- Five cables run down from the electronics in a robot's torso. Four of them leave it and hang in loops that flex with the waist. This part and a cap screwed over it keep the loops from tugging at the plugs.
- Datum: on the back plate's face, midway between two M3 threads at x = ±46; y away from the plate, z up.
- Cables run along z with their centres at y = 14: 7 mm at x = ±20, 2.5 mm at x = −8, 4.5 mm at x = 0 and 8.
- The cap meets this part at y = 14. Its screws pass through both into the plate.
- The plate has a window 80 mm wide and 16 high, centred behind the clamp.
- An electronics case begins at z = 12.
- 100 a year, for dry rooms at 5 to 35 °C.

The window leaves nothing to stand on between x = −40 and 40, so the base is a bridge. It is 102 mm long and lands on 11 mm of plate at each end. Its 14 mm depth brings the parting face to the cables' centres, and its 10 mm height stays clear of the case above.

Each groove is 0.85 of its cable's diameter. With cap and base closed face to face, every cable is squeezed by 15 %, whatever its size.

The end screws alone wouldn't keep them closed in the middle. The cap is a nylon bar 7 mm thick, and those screws are 92 mm apart. Say each 7 mm cable pushes back with 25 N: at 1700 MPa the cap's middle would lift by 0.25 mm if its ends were held rigidly, and by 1.3 mm if they could tilt. The 2.5 mm cable has only 0.38 mm of squeeze to lose, so it could slip and tug at its plug. The base therefore has two more 3.4 mm holes, at x = ±13.5 between the cables, and I ask the cap's designer for the same two. They take M3 x 25 screws, with nuts pressed into hexagonal pockets in the base's back, 5.5 mm across flats and 2.5 mm deep; the screws' ends stand in the window. Between these screws, 27 mm apart, the three thinner cables push back with 41 N if they press as hard for their diameter, and lift the cap by less than 0.1 mm.

I print it in PA12 powder. A mould isn't worth buying for 100 small bars a year, and nylon is kind to cable jackets. Sharp ends to the grooves wouldn't be, as the moving loops bend the cables over the lower ones. So the ends are rounded by 1 mm, which leaves 8 mm of full squeeze, and I ask the cap's designer for the same rounding. Two plain 3.4 mm holes pass the end screws into threads in the metal plate, and the middle ones have their nuts, so no thread is cut in nylon. The outline's corners are rounded by 2 mm.

The part in build123d (millimetres):

```python
"""Cable clamp base. Base and cap squeeze the cables that leave the torso, so that the waist doesn't pull on their plugs.
It is drawn in the torso's coordinates: the brief's datum lies at (0, 74, 102), with the axes the same way round."""

from dataclasses import dataclass, replace
from math import acos, atan2, copysign, cos, dist, pi, sin
from build123d import *

X, Y, Z = Vector(1, 0, 0), Vector(0, 1, 0), Vector(0, 0, 1)
CUT = Mode.SUBTRACT
HERE = Location()


def frame(origin, z, x):
    return Location(Plane(origin, x_dir=x, z_dir=z))


def flip(place):
    """The same place on the robot's right side. A piece that is symmetric about its own XZ plane lies there as its mirror image."""
    p = Plane(place)
    return frame(*(Vector(-v.X, v.Y, v.Z) for v in (p.origin, p.z_dir, p.x_dir)))


def disc(d, u=0, v=0):
    return Face(Wire.make_circle(d / 2, Plane((u, v, 0))))


def belt(*wheels):
    """The outline drawn anticlockwise round wheels (u, v, r). A wheel of radius 0 is a corner; one of negative radius presses in from outside."""
    normals = []
    for a, b in zip(wheels, wheels[1:] + wheels[:1]):
        normals.append(atan2(b[1] - a[1], b[0] - a[0]) - acos(max(-1, min(1, (1 + 1e-9) * (a[2] - b[2]) / dist(a[:2], b[:2])))))
    edges = []
    for k, wheel in enumerate(wheels):
        on = lambda w, angle: Vector(w[0] + w[2] * cos(angle), w[1] + w[2] * sin(angle))
        come, go = normals[k - 1], normals[k]
        sweep = copysign((copysign(1, wheel[2]) * (go - come) + 1e-9) % (2 * pi), wheel[2])
        if abs(wheel[2] * sweep) > 1e-4:
            edges.append(Edge.make_three_point_arc(on(wheel, come), on(wheel, come + sweep / 2), on(wheel, go)))
        start, end = on(wheel, go), on(wheels[(k + 1) % len(wheels)], go)
        if (end - start).length > 1e-5:
            edges.append(Edge.make_line(start, end))
    return Face(Wire(edges))


def anticlockwise(points):
    return points if sum(a[0] * b[1] - a[1] * b[0] for a, b in zip(points, points[1:] + points[:1])) >= 0 else points[::-1]


def outline(*corners):
    """A polygon through corners (u, v), or (u, v, r) where they are rounded."""
    corners, wheels = anticlockwise(corners), []
    for k, corner in enumerate(corners):
        r, here = (corner[2] if len(corner) > 2 else 0), Vector(*corner[:2])
        back, ahead = ((Vector(*corners[i % len(corners)][:2]) - here).normalized() for i in (k - 1, k + 1))
        centre = here + (back + ahead).normalized() * (r / sin(acos(back.dot(ahead)) / 2)) if r else here
        wheels.append((centre.X, centre.Y, copysign(r, ahead.cross(back).Z)))
    return belt(*wheels)


def oblong(u0, u1, v0, v1, r=0):
    return outline((u0, v0, r), (u1, v0, r), (u1, v1, r), (u0, v1, r))


def hexagon(flats, u=0, v=0):
    r = flats / 2 / cos(pi / 6)
    return outline(*((u + r * cos(k * pi / 3), v + r * sin(k * pi / 3)) for k in range(6)))


def prism(axis, start, end, sketch, mode=Mode.ADD, at=HERE):
    """Extrudes a sketch along an axis. Its (u, v) are (y, z) along X, (x, z) along Y and (x, y) along Z."""
    plane = Plane.YZ.offset(start) if axis == X else Plane.XZ.offset(-start) if axis == Y else Plane.XY.offset(start)
    way = (at * Pos(axis)).position - at.position
    extrude(sketch.moved(at * plane.location), abs(end - start), way * copysign(1, end - start), mode=mode)


def section_of(*corners):
    """A half section in the XZ plane from corners (diameter, z), or (diameter, z, chamfer); a negative chamfer is a radius."""
    points = []
    for k, corner in enumerate(corners):
        here, size = Vector(corner[0] / 2, corner[1]), corner[2] if len(corner) > 2 else 0
        if size > 0:
            for other in corners[k - 1], corners[(k + 1) % len(corners)]:
                points.append(tuple(here + (Vector(other[0] / 2, other[1]) - here).normalized() * size)[:2])
        else:
            points.append((here.X, here.Y, -size))
    return outline(*points).moved(Plane.XZ.location)


METRIC = {2: (0.4, 2.4, 3.8, 4.4, 1.5), 2.5: (0.45, 2.9, 4.5, 5, 2), 3: (0.5, 3.4, 5.5, 6, 2.5),
          4: (0.7, 4.5, 7, 7.5, 3), 5: (0.8, 5.5, 8.5, 9, 4), 6: (1, 6.6, 10, 11, 5)}
LENGTHS = 3, 4, 5, 6, 8, 10, 12, 14, 16, 18, 20, 25, 30, 35, 40


@dataclass(frozen=True)
class Screws:
    """Like screws. A seat lies under the head (on top of a sunk or set screw) with z toward the driver; the thread begins a grip below it."""
    kind: str
    d: float
    grip: float
    seats: list
    hold: float = 0  # the most thread that there is room for; twice the diameter if left out

    @property
    def length(self):
        return max(n for n in LENGTHS if n <= self.grip + (self.hold or 2 * self.d) + 1e-6)

    @property
    def name(self):
        return f"{self.kind} screw M{self.d:g}x{self.length}"

    def at(self, place):
        return replace(self, seats=[place * seat for seat in self.seats])

    def both(self):
        """With their twins across x = 0."""
        return replace(self, seats=self.seats + [flip(seat) for seat in self.seats])

    def threads(self):
        """As a bought unit lists its tapped holes."""
        ends = [[list((seat * Pos(0, 0, -z)).position) for z in (self.grip, self.length + 1)] for seat in self.seats]
        return [{"male": False, "d": self.d, "pitch": METRIC[self.d][0], "from": a, "to": b} for a, b in ends]


def pierce(seats, *corners):
    tool = Solid.revolve(section_of(*corners), 360, Axis.Z)
    with Locations(*seats):
        add(tool, mode=CUT)


def clear(screws, above=0.0, past=1.0):
    """Clearance holes, with their countersink, or with a counterbore that reaches so far above the seat."""
    _, hole, _, room, _ = METRIC[screws.d]
    low = [(hole, -screws.grip - past), (0, -screws.grip - past)]
    if screws.kind == "Sunk":
        head = 2.24 * screws.d + 0.04
        pierce(screws.seats, (0, 0.6), (head + 1.2, 0.6), (hole, (hole - head) / 2), *low)
    elif above:
        pierce(screws.seats, (0, above), (room, above), (room, 0), (hole, 0), *low)
    else:
        pierce(screws.seats, (0, 0), (hole, 0), *low)


BACK_Y = 70
BACK_T = 4
CLAMP_Y, CLAMP_Z, CLAMP_CAP, CLAMP_CABLES = 88, 102, 7, ((-20, 7), (-8, 2.5), (0, 4.5), (8, 4.5), (20, 7))  # the five cables, of which the one at x = 0 stays in the torso: x, diameter
CLAMP_SCREWS = Screws("Cap", 3, CLAMP_Y + CLAMP_CAP - BACK_Y - BACK_T, [frame((x, CLAMP_Y + CLAMP_CAP, CLAMP_Z), Y, X) for x in (-46, 46)], BACK_T)
MIDDLE_SCREWS = replace(CLAMP_SCREWS, seats=[frame((x, CLAMP_Y + CLAMP_CAP, CLAMP_Z), Y, X) for x in (-13.5, 13.5)])  # they keep the middle closed
NUT_FLATS, NUT_POCKET = 5.5, 2.5  # the middle screws' nuts are pressed into the base's back
GROOVE_ROUND = 1  # at the grooves' ends, where the loops bend the cables
cap = False

with BuildPart() as clamp:
    prism(Y, CLAMP_Y, CLAMP_Y + CLAMP_CAP if cap else BACK_Y + BACK_T, oblong(-51, 51, CLAMP_Z - 5, CLAMP_Z + 5, 2))
    for x, d in CLAMP_CABLES:
        prism(Z, CLAMP_Z - 5, CLAMP_Z + 5, disc(0.85 * d, x, CLAMP_Y), CUT)
    fillet([e for e in clamp.edges().filter_by(GeomType.CIRCLE) if abs(abs((e @ 0.5).Z - CLAMP_Z) - 5) < 1e-4], GROOVE_ROUND)
    clear(CLAMP_SCREWS, past=0)
    clear(MIDDLE_SCREWS, past=0)
    if not cap:
        for seat in MIDDLE_SCREWS.seats:
            prism(Y, BACK_Y + BACK_T, BACK_Y + BACK_T + NUT_POCKET, hexagon(NUT_FLATS, seat.position.X, CLAMP_Z), CUT)

result = clamp.part
```
